The posts of a robot track stand on steel foot plates, held by studs beside the post. The plate wants to bend between post and studs, and this part must stiffen it.

- Foot plate: 12 mm thick, reaching 58 mm out from the post's outer face.
- Post: square tube 120 mm wide, flat over the middle 100 mm.
- Three of these parts stand upright on the plate, against the post, at its middle and 47 mm either side.
- Two M16 studs stand 37 mm out from the post, 25 mm either side of its middle. Each pushes up with 6 kN.
- Their nuts, 24 mm across flats, must stay within reach of a socket.
- Needed: 3,600 a year, welded and painted with the frame.

A thin upright plate works on edge, where it is stiffest. I choose 6 mm S235, cut by laser, which suits thousands of small identical pieces.

The foot is 50 mm long, so 8 mm of the foot plate stays free for a weld round the toe. The height against the post is 130 mm. The middle gusset takes most, about 5.6 kN at 37 mm, or 210 N m. Its root section of 6 x 130 mm then sees about 12 MPa. The foot plate alone, if 140 mm wide, would see over 130 MPa.

The outer edge slopes from 15 mm high at the toe to 10 mm wide at the top, since the bending fades toward both ends. Those blunt ends also give the weld something to run round, where a sharp point would burn away. At 6 mm thick, the plates leave 41 mm between them for nut and socket.

The part in CadQuery (millimetres):

```python
"""Gusset, drawn lying flat: x runs out from the post's face, y up from the foot plate, and z = 0 is the middle of its thickness."""

import cadquery as cq

GUSSET = [(0, 0), (50, 0), (50, 15), (10, 130), (0, 130)]
GUSSET_T = 6

gusset = (
    cq.Workplane("XY")
    .workplane(offset=-GUSSET_T / 2)
    .polyline(GUSSET)
    .close()
    .extrude(GUSSET_T)
)

result = gusset
```
